The side of a cabinet is split by a horizontal seam. Below it is a panel that technicians take off; above it is a fixed skin. We need the member behind that seam, one on each side of the cabinet, 200 a year.

It spans two 30 mm square corner posts whose facing sides are 667 mm apart, and its outer face lies flush with theirs. Datum: the seam's height and the middle between the posts. The removable panel is 1.5 mm thick and weighs 6.6 kg. Its 4.8 mm tapping screws come from outside, 8 mm below the seam, in the middle and at 305 mm each way. The fixed skin's edge must find backing just above the seam.

Reckon with a traveller leaning on the middle with 500 N.

Tube of the posts' own size, 30 x 30 x 2 in S235, lies flush with them without packing. It is sawn square to 667 mm and welded between them.

Its centreline sits 8 mm below the seam, so the screws enter the middle of the outer face. The tube still reaches 7 mm above the seam; its outer face is flat for the first 3 mm of that, up to the 4 mm corner, and this strip backs the fixed skin's edge.

A 500 N lean at mid-span gives 500 x 667 / 4 = 83 N m. On a section modulus of 1655 mm³, with the middle pilot hole taken out, that is 50 MPa.

The three 3.8 mm pilots go through the outer wall only. The 2 mm wall gives a tapping screw enough thread for a light panel, and no nut has to be held behind it. The holes are drilled in a jig before welding.

The part in FreeCAD (millimetres):

```python
"""Panel rail. Runs between two posts and takes a side panel's screws.

Origin: the tube's middle, 8 below the seam; x points out of the cabinet, z up.
"""

import FreeCAD as App
import Part
from FreeCAD import Vector

SKIN = 1.5
TUBE_WALL, TUBE_CORNER = 2, 4
PILOT = 3.8
CAB_Y = 365
TUBE = 30
POST_Y = CAB_Y - SKIN - TUBE / 2
SIDE_SCREW_Y = (-305, 0, 305)


def rounded_bar(w, h, length, r):
    """A bar along y, centred on the origin, with its long edges rounded."""
    bar = Part.makeBox(w, length, h, Vector(-w / 2, -length / 2, -h / 2))
    long_edges = [e for e in bar.Edges if abs(e.CenterOfMass.y) < 1e-6]
    return bar.makeFillet(r, long_edges)


def hollow_section(w, h, length):
    outer = rounded_bar(w, h, length, TUBE_CORNER)
    inner = rounded_bar(w - 2 * TUBE_WALL, h - 2 * TUBE_WALL, length, TUBE_CORNER - TUBE_WALL)
    return outer.cut(inner)


rail = hollow_section(TUBE, TUBE, 2 * (POST_Y - TUBE / 2))

# Each hole starts in the hollow and goes out through the +x wall only
holes = [Part.makeCylinder(PILOT / 2, TUBE, Vector(0, y, 0), Vector(1, 0, 0)) for y in SIDE_SCREW_Y]
rail = rail.cut(holes)

result = rail
Part.show(result)
```
